Please design the right-hand cover that closes a pool cleaner's body at the side and roofs its track. We need 50,000 a year. It lives in chlorinated water and in sun.

Coordinates in mm: x from the machine's middle, y rearward from the pulley axis, z from the floor.
- Chassis: two boss faces at x 168, y ±38, z 92, each for a 3.5 screw driven from outside. Below them, also at y ±38, the bosses and webs that carry the side frame reach out to x 171.5 and up to z 75.
- Body panels underneath, through (y, z): at x 110, (−81, 104), (−38, 135), (10, 140), (86, 120); at x 145, (−68, 106), (−33, 135), (10, 139), (81, 119).
- Track: x 176 to 208, round centres (0, 114) at radius 20 and (±57, 42) at radius 43.5; its top outer edge can rise 4.6.
- Gearbox nose, passing x 168: y ±18.2 from z 98 to 114, then y ±9 up to z 123.
- Side frame: plate from x 171.5, up to z 82 within y ±50; rear fender up to z 87 behind y 79, reaching in to x 160.
- Lid: its side is at x 118 and must lift freely.

Sun and pool water point to ASA, and a curved shell in this number is injection moulded. The skin is 3 mm thick and follows the panels below it.

A 2.4 mm end wall stands at x 168, on the two boss faces, with 3.9 mm screw holes. It stops 1.1 mm short of the side frame's plate. An opening from z 97 to 129, 37.6 mm wide and narrower toward the top, lets the gearbox nose through. A notch below clears the chassis bosses and webs that carry the side frame, and the frame's rear fender.

Past the end wall the skin runs on as an eave to x 199, over most of the track's width. Such an overhang needs support, so 17 ribs fan out under it, 2.9° apart. They also tie the end wall to the skin, and the gaps between them are left open as vents. The ribs stay at least 0.5 mm above the body panels, so the cover seats on its screws and not on the panels.

CAD program (build123d, mm):

```python
"""Right shoulder."""

import functools
import math
from build123d import *

WALL, PANEL_WALL = 2.4, 3
DRAFT = 1.0
SCREW_CLEAR = 3.9
END_SCREW_Y = 38
SHOULDER_SCREW_Z = 92
BODY = {0: [(-91, 56), (-96, 67.6), (-94, 72.5), (-95, 96), (-78, 122), (-40, 136), (10, 141), (60, 133), (92, 119), (106, 111), (105, 80), (99, 46)],
        55: [(-87.5, 56), (-93.2, 68.6), (-91.2, 73.5), (-91, 99), (-75, 121), (-40, 135), (10, 141), (60, 133), (90, 119), (104, 111), (100, 80), (96, 46)],
        110: [(-76, 56), (-81, 75), (-79.4, 80), (-81, 104), (-67, 124), (-38, 135), (10, 140), (58, 132), (86, 120), (99, 110), (90, 80), (87, 46)],
        145: [(-60, 56), (-64.6, 77), (-63.8, 82), (-68, 106), (-57, 125), (-33, 135), (10, 139), (56, 131), (81, 119), (92, 108), (83, 80), (81, 46)],
        174: [(-45, 56), (-48.6, 77), (-48, 82), (-52, 106), (-44, 125), (-27, 134), (10, 138), (53, 130), (75, 118), (85, 106), (76, 80), (74, 46)]}
BODY_CREASES = (1, 2, 6, 9, 10)
SHOULDER = {62: [(-86, 52), (-98, 78), (-96, 104), (-82, 126), (-46, 146), (4, 152), (60, 143), (98, 126), (108, 112), (103.5, 80), (101, 50)],
            110: [(-76, 52), (-86.2, 80), (-88, 107), (-77, 129), (-46, 146), (4, 151), (60, 142), (95, 125), (103, 111), (94, 80), (91, 50)],
            145: [(-61, 52), (-71.2, 80), (-78, 109), (-70, 131), (-44, 146), (4, 150), (59, 141), (92, 124), (97, 110), (88, 80), (86, 50)],
            172: [(-50, 52), (-57, 80), (-63, 110), (-57, 132), (-39, 145), (4, 149.3), (57, 140), (87, 123), (92, 109), (83, 80), (81, 50)],
            203: [(-33, 52), (-39, 80), (-44, 111), (-41, 132), (-30, 144), (4, 148.5), (54, 139), (79, 123), (84, 109), (75, 80), (73, 50)]}
SHOULDER_CREASES, SHOULDER_WALL_X, EAVE_X = (1, 2, 4, 8, 9), 168, 199
SHOULDER_FRONT_EDGE = [(190, 66), (153, 63), (135, 67), (123, 74), (113, 83), (82, 85), (74, 93), (80, 110), (143, 141), (144, 170)]
SHOULDER_BEVEL = [(113, 83, 0.3), (97.5, 84, 1.6), (82, 85, 2.2), (74, 93, 2.2), (78, 104.3, 2.2), (80, 110, 2.2), (90, 114.9, 0.3)]  # along that edge: x, z and depth
SHOULDER_REAR_EDGE = [(190, 63), (152, 61), (69, 58), (96, 109), (143, 129), (144, 170)]
EAVE, EAVE_Z = [(-59, 100), (-43, 123, 25), (-28, 139.5, 25), (4, 144.5, 100), (53, 134.5, 80), (79, 119, 18), (87.5, 100)], 103
EAVE_RIBS = [[(-45, 109), (-72, 118)], [(-38, 118), (-66, 130)], [(74, 109), (98, 119)]]
FENDER_NOTCH = [(-48, 40), (-48, 76, 3), (74, 76), (76, 89, 4), (115, 89), (115, 40)]
LOUVRE_COUNT, LOUVRE_FIRST, LOUVRE_STEP, LOUVRE_FOCUS = 17, -17, 2.9, (4, -15)
VENT_X = 145


def slope(degrees):
    return math.tan(math.radians(degrees))


def across(axis, at):
    """The sketch plane across an axis: (y, z) across X, (x, z) across Y, (x, y) across Z."""
    return {"X": Plane.YZ.offset(at), "Y": Plane.XZ.offset(-at), "Z": Plane.XY.offset(at)}[axis]


def both_sides(half):
    """A whole outline from the half that lies right of the middle."""
    right = [p for p in half if p[0] > 0]
    first, last = ([p] if p[0] == 0 and p[1] != q[1] else [] for p, q in ((half[0], right[0]), (half[-1], right[-1])))
    return [*first, *right, *last, *[(-p[0], *p[1:]) for p in reversed(right)]]


def oblong(u0, u1, v0, v1, radius=0):
    return [(u0, v0, radius), (u1, v0, radius), (u1, v1, radius), (u0, v1, radius)]


def contour(points, inset=0.0):
    """A closed outline through corners (u, v) or (u, v, radius), moved inward by inset."""
    spots = [Vector(p[0], p[1]) for p in points]
    hand = math.copysign(1, sum(a.cross(b).Z for a, b in zip(spots, spots[1:] + spots[:1])))
    corners = []
    for k, here in enumerate(spots):
        come, go = (here - spots[k - 1]).normalized(), (spots[(k + 1) % len(spots)] - here).normalized()
        left = [Vector(-way.Y, way.X) * hand for way in (come, go)]
        here = here + (left[0] + left[1]) * (inset / (1 + come.dot(go)))
        if len(points[k]) > 2 and points[k][2]:
            radius = max(points[k][2] - inset * math.copysign(1, come.cross(go).Z * hand), 0.3)
            half = math.acos(come.dot(go)) / 2
            run = radius * math.tan(half)
            corners.append((here - come * run, here + (go - come).normalized() * radius * (1 / math.cos(half) - 1), here + go * run))
        else:
            corners.append((here,))
    edges = []
    for corner, following in zip(corners, corners[1:] + corners[:1]):
        if len(corner) > 1:
            edges.append(Edge.make_three_point_arc(*corner))
        edges.append(Edge.make_line(corner[-1], following[0]))
    return Wire(edges)


def pad(points, axis, start, end, draft=0.0, inset=0.0):
    """An outline extruded along an axis; with draft it narrows from start to end."""
    first = across(axis, start) * contour(points, inset)
    if not draft:
        return Solid.extrude(Face(first), across(axis, end).origin - across(axis, start).origin)
    return Solid.make_loft([first, across(axis, end) * contour(points, inset + abs(end - start) * slope(draft))], ruled=True)


def turned(profile, axis="Z", at=(0, 0), inset=0.0):
    """A profile of (radius, height) or (radius, height, corner radius), revolved about an axis through at."""
    solid = Solid.revolve(Face(Plane.XZ * contour(profile, inset)), 360, Axis.Z)
    place = {"Z": Pos(at[0], at[1], 0), "X": Pos(0, at[0], at[1]) * Rot(0, 90, 0), "Y": Pos(at[0], 0, at[1]) * Rot(-90, 0, 0)}
    return solid.moved(place[axis])


def peg(d, start, end, axis="Z", at=(0, 0), draft=0.0):
    """A round boss or hole, d across at start; with draft it narrows toward end."""
    return turned([(0, start), (d / 2, start), (d / 2 - abs(end - start) * slope(draft), end), (0, end)], axis, at)


def strip(line, thick):
    """The outline of a wall that follows a line of corners."""
    spots, sides = [Vector(p[0], p[1]) for p in line], ([], [])
    for k, here in enumerate(spots):
        come = (here - spots[k - 1] if k else spots[1] - here).normalized()
        go = (spots[k + 1] - here).normalized() if k + 1 < len(spots) else come
        left = Vector(-come.Y - go.Y, come.X + go.X) * (thick / 2 / (1 + come.dot(go)))
        for side, way in zip(sides, (1, -1)):
            radius = line[k][2] - way * math.copysign(thick / 2, come.cross(go).Z) if len(line[k]) > 2 else 0
            side.append(((here + left * way).X, (here + left * way).Y, radius))
    return sides[0] + sides[1][::-1]


def polar(radius, degrees):
    return radius * math.cos(math.radians(degrees)), radius * math.sin(math.radians(degrees))


def curve(points):
    if len(points) == 2:
        return Edge.make_line(*points)
    return Edge.make_spline(points, parameters=list(range(len(points))))


def arch(rows, creases=(), wall=0.0, whole=True):
    """A smooth solid through sections across X; with wall, the solid that lies so far under its skin."""
    if whole:
        rows = {**{-x: rows[x] for x in reversed(rows) if x}, **rows}
    grid, wires = [[Vector(x, y, z) for y, z in row] for x, row in rows.items()], []
    for i, row in enumerate(grid):
        points = []
        for k, here in enumerate(row):
            come = (here - row[k - 1] if k else row[1] - here).normalized()
            go = (row[k + 1] - here).normalized() if k + 1 < len(row) else come
            inward = Vector(0, come.Z + go.Z, -come.Y - go.Y).normalized()
            along = grid[min(i + 1, len(grid) - 1)][k] - grid[max(i - 1, 0)][k]
            mitre = 2 / (come + go).length if k in creases else 1
            points.append(here + inward * wall * mitre * math.hypot(1, along.dot(inward) / along.X))
        breaks = [0, *creases, len(row) - 1]
        wires.append(Wire([*(curve(points[a:b + 1]) for a, b in zip(breaks, breaks[1:])), Edge.make_line(points[-1], points[0])]))
    return Solid.make_loft(wires)


def bank(line, x, rise, to_z):
    """The outline at x between a side-view curve, lifted by rise, and the level to_z."""
    points = [Vector(x, y, z + rise) for y, z in line]
    ends = [points[-1], Vector(x, line[-1][0], to_z), Vector(x, line[0][0], to_z), points[0]]
    return Wire([Edge.make_spline(points), *(Edge.make_line(a, b) for a, b in zip(ends, ends[1:]))])


@functools.cache
def body_skin(wall=0.0):
    return arch(BODY, BODY_CREASES, wall)


@functools.cache
def shoulder_skin(wall=0.0):
    return arch(SHOULDER, SHOULDER_CREASES, wall, whole=False)


def eave_room():
    """The hollow under a shoulder's eave, in which the track runs."""
    return pad(EAVE, "X", 205, SHOULDER_WALL_X, 1.5)


def shoulder_end():
    """What lies outside a shoulder's end wall and the slanting edge of its eave, with the notch for the side frame."""
    outer = SHOULDER_WALL_X + WALL
    slant = [(outer, 30), (outer, EAVE_Z), (EAVE_X, EAVE_Z + EAVE_X - outer), (EAVE_X, 180), (220, 180), (220, 30)]
    return pad(slant, "Y", -120, 120) + pad(FENDER_NOTCH, "X", 157, 180, -DRAFT)


def shoulder_outline():
    """What a shoulder covers, seen from the front and from the rear."""
    return pad(SHOULDER_FRONT_EDGE + [(210, 170), (210, 66)], "Y", -120, 0) + pad(SHOULDER_REAR_EDGE + [(210, 170), (210, 63)], "Y", 0, 120)


def shoulder_bevel():
    """The wedges that chamfer the point of a shoulder's front edge, one for each stretch."""
    def on_skin(x, z, deep):
        return Vector(x, shoulder_skin().find_intersection_points(Axis((x, -150, z), (0, 1, 0)))[0][0].Y + deep, z)
    sides, wires = strip([(x, z) for x, z, _ in SHOULDER_BEVEL], 2), []
    for (x, z, deep), (u, v, _) in zip(SHOULDER_BEVEL, sides):
        outward = Vector(u - x, 0, v - z)
        edge, inside = on_skin(x, z, deep), on_skin(x - outward.X * 1.5 * deep, z - outward.Z * 1.5 * deep, 0)
        low, high = edge + (edge - inside) / deep, inside + (inside - edge) / deep
        wires.append(Wire.make_polygon([low, high, low - Vector(0, 8, 0)]))
    return [Solid.make_loft(ends, ruled=True) for ends in zip(wires, wires[1:])]


@functools.cache
def make_right_shoulder():
    """The louvres run through a gap between the end wall and the skin."""
    outer, rays = SHOULDER_WALL_X + WALL, []
    for k in range(LOUVRE_COUNT):
        lean = 90 - LOUVRE_FIRST - k * LOUVRE_STEP
        rays.append([tuple(a + b for a, b in zip(LOUVRE_FOCUS, polar(r, lean))) for r in (120, 190)])
    over_track = Solid.make_loft([bank([(y, z - drop) for y, z in ((-60, 112), (-28, 131), (4, 137), (45, 124), (90, 98))], x, 0, 30) for x, drop in ((160, 2), (188, 0), (206, -22))], ruled=True)
    room, end_wall = eave_room(), pad(oblong(-120, 120, 40, 170), "X", SHOULDER_WALL_X, outer)
    over_panel = room.fuse(pad(EAVE, "X", 140, SHOULDER_WALL_X, DRAFT, 0.1), body_skin(-0.5))
    with BuildPart() as ribs:
        add(room & end_wall)
        add(pad(oblong(-120, 120, 40, EAVE_Z), "X", SHOULDER_WALL_X, outer))
        add([(pad(strip(ray, 1.9), "X", outer, 202, 0.6) & room) - over_track for ray in rays])
        add([pad(strip(ray, 2.7), "X", 204, VENT_X if k < LOUVRE_COUNT else SHOULDER_WALL_X, 0.55) - over_panel for k, ray in enumerate(rays + EAVE_RIBS)])
    with BuildPart() as part:
        add(shoulder_skin())
        add(shoulder_skin(PANEL_WALL) - ribs.part, mode=Mode.SUBTRACT)
        add(shoulder_outline(), mode=Mode.INTERSECT)
        add([shoulder_end(), *shoulder_bevel()], mode=Mode.SUBTRACT)
        add(pad(both_sides([(18.8, 97, 3), (18.8, 113, 6), (13, 129, 10)]), "X", 160, outer), mode=Mode.SUBTRACT)
        add([peg(SCREW_CLEAR, 165, 172, "X", (way * END_SCREW_Y, SHOULDER_SCREW_Z)) for way in (1, -1)], mode=Mode.SUBTRACT)
    return part.part


result = make_right_shoulder()
```
